- The half of a toy's gearbox that holds the shafts while it is assembled. Each foot has a box, both alike.
- Datum: floor, box's parting plane x = 0; y back, z up, in mm.
- Upright motor at y = 4.2: can 20.1 x 15.1 (flats facing y), z = 25 to 50, bosses 6.15 below and 10 above, terminals on top with two 0.9 leads.
- Steel shafts, 2 x 22, from x = -12.6 to 9.4, at (y, z) = (4.2, 12.5) and (14.0, 13.9). The first carries a crown gear 17.4 across, hub ending at x = 0; the second a gear whose face is at x = -4.1.
- Axle at (23.5, 11) in a bush of 3.68, flange 5; wheel from x = 13.2.
- Cover screws at (-7.6, 34) and (16.3, 27.6); 2.3 pegs of the foot at (-9.2, 10) and (25, 25.6).
- Load: 27 N at the bush. Keep hair out.
- 200,000 a year.

Shaft distances decide whether small gears run well, so I want all of them in one moulding. ABS keeps its size and takes press fits and tapping screws. The shape is a tray with 1.2 mm walls, 12.8 mm deep, which just fits inside the wheel. A tower on top cradles the motor by both of its bosses.

The shafts press into bosses, with the tight length only at the bottom, so they start easily and stand up while the gears go on. The second gear needs a stop at x = -3.95. A full 4.6 mm boss carried out that far would reach y = 11.7 and hit the crown gear, whose edge is at 12.9. So I bring out only a 2.6 mm finger behind the shaft.

The bush is pressed into a 3.6 mm hole in the wall, its flange sunk in a recess. Lugs on the parting plane take screws and pegs, and a web spreads the rear peg's load. The leads turn back through a 2.2 mm eye, which spares their solder.

The part in CadQuery (millimetres):

```python
"""Gearcase."""

import math
import cadquery as cq

DRAFT = 1
CORE_DRAFT = 0.6
SHUT_OFF = 3  # the lean of a window's edges, along which the halves of a mould shut
PLAY = 0.2  # running fits
GAP = 0.15  # between pieces that lie still
LIGHT_GRIP = 0.03  # press fit of steel pins; the crests of their fine knurl add 0.05
PILOT = 1.8  # at its mouth
CLEAR = 2.4
BOSS = 4.3
MODULE = 0.5
PINION, WHEEL = 8, 32  # teeth of all three stages, 64 : 1
CENTRES = MODULE * (PINION + WHEEL) / 2 - PLAY / 2  # the teeth push the gears apart by the play of their bores
SHAFT = 2
SHAFT_L = 22
TYRE_D = 22
TYRE_X = 13.2
CROWN_AT = (4.2, 12.5)
CLUSTER_SLANT = 8
CLUSTER_AT = (CROWN_AT[0] + CENTRES * math.cos(math.radians(CLUSTER_SLANT)), CROWN_AT[1] + CENTRES * math.sin(math.radians(CLUSTER_SLANT)))
AXLE_SLANT = math.degrees(math.asin((TYRE_D / 2 - CLUSTER_AT[1]) / CENTRES))
AXLE_AT = (CLUSTER_AT[0] + CENTRES * math.cos(math.radians(AXLE_SLANT)), TYRE_D / 2)
CLUSTER_X = -4.1
MOTOR_D = 20.1
MOTOR_FLATS = 15.1
MOTOR_L = 25
MOTOR_TABS = 6.6
MOTOR_BOSS, MOTOR_END_BOSS = (6.15, 1.7), (10, 2.3)  # of the FA-130: at the shaft, and on the end cap
MOTOR_Z = 25
CASE_WALL, CASE_W = 1.2, 12.8
CASE_R = 1.5 * CASE_WALL  # of its outer edges; inside, one wall less
CASE_BOX = [(-6.2, 2), (15, 1), (33.8, 1), (33.8, 19), (23, MOTOR_Z - 1.3), (-6.2, MOTOR_Z - 0.6)]
CASE_SCREWS = [(-7.6, 34), (16.3, 27.6)]
CASE_PEGS = [(-9.2, 10), (25, 25.6)]
CASE_WEB = [(14, 22), (31.5, 18.5), (26.8, 26.8), (16.3, 29)]  # spreads the rear peg's load along the wall
PEG = 2.4
LEAD_EYE, LEAD_BORE = (-6.8, 46), 2.2  # the motor's leads turn back through it, so that they don't flex at their solder
BUSH_D = 3.6
BUSH_FLANGE = (5, 0.6)
BUSH_X = TYRE_X - PLAY - BUSH_FLANGE[1]
FAR = 120


def rise(angle):
    return math.tan(math.radians(angle))


def inset(points, by):
    """A counterclockwise polygon with every side moved inward."""
    moved = []
    for before, here, after in zip(points[-1:] + points[:-1], points, points[1:] + points[:1]):
        a = (cq.Vector(*here) - cq.Vector(*before)).normalized()
        b = (cq.Vector(*after) - cq.Vector(*here)).normalized()
        step = (a + b) * (by / (1 + a.dot(b)))
        moved.append((here[0] - step.y, here[1] + step.x))
    return moved


def prism(points, start, end, draft, radius=0.0):
    """A polygon drawn out along x; it narrows from start to end by the draft. radius rounds its corners."""
    sections = []
    for x, by in ((start, 0), (end, abs(end - start) * rise(draft))):
        corners = inset(points, by)
        outline = cq.Sketch().polygon(corners + corners[:1])
        if radius:
            outline = outline.vertices().fillet(radius - by)
        sections.append(outline.moved(cq.Location(cq.Vector(0, 0, x))))
    return cq.Workplane("YZ").placeSketch(*sections).loft(ruled=True)


def slab(ys, zs, start, end, draft):
    return prism([(ys[0], zs[0]), (ys[1], zs[0]), (ys[1], zs[1]), (ys[0], zs[1])], start, end, draft)


def turned(at, profile):
    """A round body about a line along x; profile: (radius, place) from one end to the other."""
    corners = [(profile[0][1], 0), *((x, r) for r, x in profile), (profile[-1][1], 0)]
    return cq.Workplane("XY", origin=(0, *at)).polyline(corners).close().revolve(360, (0, 0, 0), (1, 0, 0))


def post(at, d, tip, root, draft=CORE_DRAFT):
    """A boss, peg or core pin: d across at its tip, and wider toward its root."""
    return turned(at, [(d / 2, tip), (d / 2 + abs(root - tip) * rise(draft), root)])


def pilot(at, mouth, floor):
    """The cored hole for a tapping screw, with its lead-in."""
    way = math.copysign(1, floor - mouth)
    return turned(at, [(CLEAR / 2, mouth - way * 0.05), (PILOT / 2, mouth + way * 0.4), (PILOT / 2 - abs(floor - mouth) * rise(CORE_DRAFT), floor)])


def case_body(wall):
    """Half the gearcase toward +x: the box for the gears and the tower for the motor."""
    half, top = MOTOR_FLATS / 2 + 0.2 + CASE_WALL, MOTOR_Z + MOTOR_L + 0.25 + CASE_WALL
    foot = MOTOR_Z - 0.1 - CASE_WALL - (0 if wall else 2 * CASE_R)
    tower = [(CROWN_AT[0] - half, foot), (CROWN_AT[0] + half, foot), (CROWN_AT[0] + half, top), (CROWN_AT[0] - half, top)]
    box = (
        prism(inset(CASE_BOX, wall), -0.5 - wall, CASE_W - wall, CORE_DRAFT, 3 - wall)
        .faces(">X").edges().fillet(CASE_R - wall)
    )
    cradle = (
        prism(inset(tower, wall), -0.6 - wall, MOTOR_D / 2 + 0.1 + CASE_WALL - wall, CORE_DRAFT)
        .edges("not <X").fillet(CASE_R - wall)
    )
    return [box, cradle]


def case_notches():
    """For the motor's two bearings, its terminals and its leads."""
    top, (y, z) = MOTOR_Z + MOTOR_L, LEAD_EYE
    bearings = [
        cq.Workplane("XY", origin=(0, CROWN_AT[0], h)).circle((d + 0.1) / 2).extrude(2.6, both=True)
        for (d, _), h in ((MOTOR_BOSS, MOTOR_Z - 0.7), (MOTOR_END_BOSS, top + 0.7))
    ]
    terminals = slab((CROWN_AT[0] - 1.5, CROWN_AT[0] + 1.5), (top - 1, top + 3), MOTOR_TABS + 1, -1, -SHUT_OFF)
    leads = cq.Workplane("XY", origin=(0, y, z)).circle(LEAD_BORE / 2).extrude(2, both=True)
    return [*bearings, terminals, leads]


lug = CASE_WALL + 0.3
box, cradle = case_body(0)
half = box.union(cradle)
for (y, z), (to_y, to_z) in zip(CASE_SCREWS + CASE_PEGS, ((3, 0), (-3, -3), (3.5, 0), (-1, -3.5))):
    half = half.union(
        cq.Workplane("YZ")
        .center(y + to_y / 2, z + to_z / 2)
        .slot2D(math.hypot(to_y, to_z) + 5, 5, math.degrees(math.atan2(to_z, to_y)))
        .extrude(lug)
    )
half = half.union(cq.Workplane("YZ").polyline(CASE_WEB).close().extrude(lug))
half = half.union(slab((LEAD_EYE[0] - 2.5, LEAD_EYE[0] + 2.6), (LEAD_EYE[1] - 1.2, LEAD_EYE[1] + 1.2), 0, LEAD_BORE / 2 + CASE_WALL + 0.1, DRAFT))
for at in CASE_SCREWS:
    half = half.union(post(at, BOSS, 7, lug - 0.5))

beyond = cq.Workplane("XY").box(FAR, 2 * FAR, 2 * FAR).translate((-FAR / 2, 0, 0))
for tool in [*case_body(CASE_WALL), beyond, *case_notches()]:
    half = half.cut(tool)

wall, seat, floor = CASE_W - 0.5, (SHAFT - LIGHT_GRIP) / 2, SHAFT_L - CASE_W + 0.2
half = (
    half.union(post(CROWN_AT, 4.6, 1.5 * PLAY, wall))
    .union(post(CLUSTER_AT, 4.6, PLAY, wall))
    .union(post((CLUSTER_AT[0] + 2.9, CLUSTER_AT[1]), 2.6, CLUSTER_X + GAP, wall))
)
for at in (CROWN_AT, CLUSTER_AT):
    half = half.cut(turned(at, [(seat + 0.07, -1), (seat, floor - 3), (seat, floor)]))
for at in CASE_SCREWS:
    half = half.cut(pilot(at, 0, 8))

half = half.cut(post(AXLE_AT, BUSH_D, CASE_W + 0.5, 0, 0))
half = half.cut(post(AXLE_AT, BUSH_FLANGE[0] + PLAY, BUSH_X, CASE_W + 0.5))
for at in CASE_PEGS:
    half = half.cut(post(at, PEG + GAP, -1, lug + 1, 0))

result = half
```
